Job: close the top of an outrunner motor's rotor and carry the propeller hub. Take z = 0 at the hub's underside.

A steel magnet ring, 70 mm outside and 66.6 inside, ends at z = -6; its magnets end at -8.5. The ring is glued to the cap. The windings inside reach z = -6 out to 29 mm radius, and a bearing on the axis reaches -5.3. The shaft has a 12.04 mm seat just below z = 0 and a 14 mm head above it. The hub is screwed down with M3 at (±9, ±7.5). Two pivot heads, 10 mm across, hang 0.8 mm below the hub at x = ±24.

It turns at up to 6,300 rpm, passes 3 N m from the ring to the hub, and takes 116 N of lift. Rain falls on it, yet the windings need cooling air, which can enter below the ring. 12,000 a year.

Ring, shaft and hub must run true to each other at 6,300 rpm, so I turn the cap from 6061-T6 bar. The spigot for the ring, 66.56 mm across and 2 mm deep, and the 12 mm shaft bore are cut in one chucking.

The top stays closed against rain. To move air I mill 16 slots, 6 mm wide, into the underside. The metal between them acts as a radial fan and throws air out through 3.5 mm high openings above the ring. Over the slots 1.5 mm of top remains.

The plate is 4 mm thick, and its underside at z = -5 clears windings and bearing. A 34 mm boss in the middle stands 1 mm higher, so the pivot heads clear the top by 0.2 mm. It also gives the M3 threads 5 mm of metal. Lift passes from the bore's edge to the shaft's head.

The part in CadQuery (millimetres):

```python
"""Bell cap. The vanes between its slots draw air up through the stator and throw it out over the magnet ring.

The hub's underside, z = 0 in the brief, lies at z = 38 here."""

import cadquery as cq

POD_D = 70
STATOR_Z = 14.5
STACK = 15
RING_TOP = 32
RING_BORE = 66.6
BELL_UNDER, BELL_TOP, BELL_BOSS_D, HUB_Z = 33, 37, 34, 38
FAN_SLOTS, FAN_SLOT_W, FAN_ROOT_R, FAN_TOP = 16, 6, 21, 35.5  # a radial fan under the closed top
BELL_BORE = 12
HUB_SCREWS = [(x * 9, y * 7.5) for x in (1, -1) for y in (1, -1)]

BELL_SPIGOT_Z = STATOR_Z + STACK + 0.5
BELL_TOP_PROFILE = [(BELL_BOSS_D / 2 - 0.4, HUB_Z), (BELL_BOSS_D / 2 + 0.6, BELL_TOP), (POD_D / 2 - 0.8, BELL_TOP), (POD_D / 2, BELL_TOP - 0.8), (POD_D / 2, RING_TOP)]
BELL_SPIGOT_D, BELL_RIM_BORE = RING_BORE - 0.04, RING_BORE - 4

cap = (
    cq.Workplane("XZ")
    .polyline([
        (BELL_BORE / 2, HUB_Z), *BELL_TOP_PROFILE,
        (BELL_SPIGOT_D / 2, RING_TOP), (BELL_SPIGOT_D / 2, BELL_SPIGOT_Z + 0.3), (BELL_SPIGOT_D / 2 - 0.3, BELL_SPIGOT_Z),
        (BELL_RIM_BORE / 2, BELL_SPIGOT_Z), (BELL_RIM_BORE / 2, BELL_UNDER), (BELL_BORE / 2, BELL_UNDER),
    ])
    .close()
    .revolve(360, (0, 0, 0), (0, 1, 0))
)

slots = (
    cq.Workplane("XY")
    .workplane(offset=BELL_SPIGOT_Z)
    .polarArray(POD_D / 2, 0, 360, FAN_SLOTS)
    .slot2D(POD_D - 2 * FAN_ROOT_R + FAN_SLOT_W, FAN_SLOT_W)
    .extrude(FAN_TOP - BELL_SPIGOT_Z)
)

result = (
    cap.cut(slots)
    .faces(">Z")
    .workplane(origin=(0, 0, HUB_Z))
    .pushPoints(HUB_SCREWS)
    .hole(3, HUB_Z - BELL_UNDER)
)
```
